Design the back plate of a torch lifter. It bolts to a gantry and carries everything else. In mm: x from the upper end, y from the centreline, z from the gantry face.

- Gantry threads: M6, x 11, 100, 189, 278, y ±57.
- Upright plates, feet at z 8: 18×100 from x 0; 16×70 from x 62; 16×70 from x 298, flush with the lower end. M6 screws enter from behind at mid-thickness: y ±16 in the first; −29, 0, 14.5, 29 in the others. The feet's corners are cut off by 3 mm, and the second foot has a cable notch from y −23.5 to −5.5.
- Rails: 15×200 from x 91, y ±25, underside z 9, M4 at x 101, 161, 221, 281.
- On y 0: sensor 25×10 from x 140, underside z 6, M4 at x 147; M3 clamps at x 84, 122.5. Cable: 3 mm, y −10.
- Cover edges: y ±49.
- Earth stud: M6 at 37.5, −57.

Stalls lever the lowest plate with 57 N m. 600 a year.

Plates and rails must line up with each other, so I mill all their seats from one side in one set-up. The stock is 6061-T6 plate, 314 × 128 × 10 mm, anodised black. That film insulates, and in the earth stud's thread it could keep the stud from earthing the plate. So I have that M6 tapped after anodising, into bare metal.

The uprights stand 2 mm deep, with 0.12 mm of play across and R2.5 corners. The outer two seats run out through the ends, so those plates can slide in. Behind, the M6 heads sink 3.6 mm to stay clear of the gantry, which leaves 4.4 mm of metal under each foot.

The rail seats are 1 mm deep and 16 wide. The seat at −y is offset so that its rail touches the inner wall. The other leaves 0.5 mm on each side, so that rail can be set parallel at assembly.

The sensor's pocket is 4 mm deep. The cable's channel is 7 wide and only 2.5 deep, so a flat clamp squeezes the 3 mm cable. Grooves 3 wide and 2 deep take the cover edges.

The model, in CadQuery:

```python
"""Base."""

import cadquery as cq

STROKE = 100
EDGE = 0.5  # broken edges
CLEAR = {3: 3.4, 4: 4.5, 6: 6.6}  # clearance holes
SINK = {3: (6.5, 4), 4: (8, 4.2), 6: (11, 6.4)}  # counterbores: diameter, depth
BASE_L, BASE_W, BASE_T = STROKE + 214, 128, 10
MOUNT_X, MOUNT_PITCH, MOUNT_ROWS, MOUNT_COUNT = 11, 89, 114, 4  # machine face: M6 socket screws
MOUNT_HOLES = [(MOUNT_X + i * MOUNT_PITCH, s * MOUNT_ROWS / 2) for s in (-1, 1) for i in range(MOUNT_COUNT)]
GROOVE_Y, GROOVE_W, GROOVE_DEEP = 49, 3, 2  # take the edges of the customer's covers
EARTH_AT = (37.5, -57)  # M6, tapped after anodising: the stud must meet bare metal
PLATE_SEAT, PLATE_SEAT_R, PLATE_SEAT_LEAD = 2, 2.5, 0.3  # depth, corner, lead-in
PLAY_ALONG, PLAY_ACROSS = 0.1, 0.12  # of a plate in its seat, before anodising
MOTOR_PLATE_T = 18
MOTOR_PLATE_W = 100
PLATE_T = 16
PLATE_W = 70
BEARING_PLATE_X, END_PLATE_X = 62, BASE_L - PLATE_T
PLATE_CORNER = 0.8
PLATE_SEATS = [  # from x, to x, width: the outer two are open at the base's ends, and their plates slide in up to the shoulder
    (-PLATE_SEAT_R - 1, MOTOR_PLATE_T, MOTOR_PLATE_W + PLAY_ACROSS),
    (BEARING_PLATE_X, BEARING_PLATE_X + PLATE_T + PLAY_ALONG, PLATE_W + PLAY_ACROSS),
    (END_PLATE_X, BASE_L + PLATE_SEAT_R + 1, PLATE_W + PLAY_ACROSS)]
FOOT_SINK = 3.6
MOTOR_FOOT, NARROW_FOOT = (-16, 16), (-29, 0, 14.5, 29)  # y of each screw; in the narrow plates three stand on the +y side of the cable notch
FEET = [(MOTOR_PLATE_T / 2, MOTOR_FOOT), (BEARING_PLATE_X + PLATE_T / 2, NARROW_FOOT), (END_PLATE_X + PLATE_T / 2, NARROW_FOOT)]
FOOT_SCREWS = [(x, y) for x, foot in FEET for y in foot]
RAIL_X, RAIL_L, RAIL_Y = 91, STROKE + 100, 25
RAIL_W = 15
RAIL_PITCH = 60
RAIL_END = 10
RAIL_HOLES = [RAIL_END + i * RAIL_PITCH for i in range(RAIL_L // RAIL_PITCH + 1)]
RAIL_SCREWS = [(RAIL_X + x, s * RAIL_Y) for s in (-1, 1) for x in RAIL_HOLES]
SEAT_DEEP, SEAT_W, SEAT_PAST, SEAT_R = 1, 16, 5, 4.5
SEAT_YS = (RAIL_W / 2 - RAIL_Y - SEAT_W / 2, RAIL_Y)
SENSOR_X = 140
SENSOR_L = 25
SENSOR_W = 10
SENSOR_SCREW_X = 147
POCKET_DEEP, POCKET_R, POCKET_PAST, POCKET_W = 4, 3.5, 5, SENSOR_W + 0.4
WAY_X, WAY_L, WAY_Y, WAY_W = 135, 14, -5, 15  # where the cable turns into the pocket
CHANNEL_X, CHANNEL_Y, CHANNEL_W = BEARING_PLATE_X + PLATE_T / 2, -9, 7  # the cable lies in it, under the carriage
CHANNEL_DEEP = 2.5  # the clamps squeeze the cable by a sixth
CLAMP_X = (84, 122.5)


def rounded_rect(work, length, width, r, grow=0):
    """A rectangle with round corners at each point of work, grown by grow all round."""
    return work.rect(length - 2 * r, width - 2 * r).offset2D(r + grow)


top = cq.Workplane("XY", origin=(0, 0, BASE_T))
base = (
    cq.Workplane("XY")
    .box(BASE_L, BASE_W, BASE_T, centered=(False, True, False))
    .edges("|Z").chamfer(PLATE_CORNER)
    .faces("|Z").edges().chamfer(EDGE)
    .copyWorkplane(top)
)

for start, end, wide in PLATE_SEATS:
    for grow, deep, taper in ((0, PLATE_SEAT, 0), (PLATE_SEAT_LEAD, PLATE_SEAT_LEAD, 45)):  # the seat, then its lead-in
        seat = base.pushPoints([((start + end) / 2, 0)])
        base = rounded_rect(seat, end - start, wide, PLATE_SEAT_R, grow).cutBlind(-deep, taper=taper)

# cover grooves, from the motor plate out through the far end
base = (
    base.pushPoints([(MOTOR_PLATE_T + BASE_L / 2, s * GROOVE_Y) for s in (-1, 1)])
    .slot2D(BASE_L + GROOVE_W, GROOVE_W)
    .cutBlind(-GROOVE_DEEP)
)

# rail seats
seats = base.pushPoints([(RAIL_X + RAIL_L / 2, y) for y in SEAT_YS])
base = rounded_rect(seats, RAIL_L + 2 * SEAT_PAST, SEAT_W, SEAT_R).cutBlind(-SEAT_DEEP)

# sensor pocket with its cable way
pocket = base.pushPoints([(SENSOR_X + SENSOR_L / 2, 0)])
base = rounded_rect(pocket, SENSOR_L + 2 * POCKET_PAST, POCKET_W, POCKET_R).cutBlind(-POCKET_DEEP)
way = base.pushPoints([(WAY_X, WAY_Y)])
base = rounded_rect(way, WAY_L, WAY_W, POCKET_R).cutBlind(-POCKET_DEEP)

# cable channel
base = (
    base.pushPoints([((CHANNEL_X + WAY_X) / 2, CHANNEL_Y)])
    .slot2D(WAY_X - CHANNEL_X + CHANNEL_W, CHANNEL_W)
    .cutBlind(-CHANNEL_DEEP)
)

base = (
    base.pushPoints(MOUNT_HOLES).cboreHole(CLEAR[6], *SINK[6])
    .pushPoints([*RAIL_SCREWS, (SENSOR_SCREW_X, 0)]).hole(4)
    .pushPoints([(x, 0) for x in CLAMP_X]).hole(3)
    .pushPoints([EARTH_AT]).hole(6)
)

# foot screws, sunk from below
base = (
    base.copyWorkplane(cq.Workplane("XY"))
    .pushPoints(FOOT_SCREWS).circle(SINK[6][0] / 2).cutBlind(FOOT_SINK)
    .pushPoints(FOOT_SCREWS).circle(CLEAR[6] / 2).cutBlind(BASE_T)
)

result = base
```
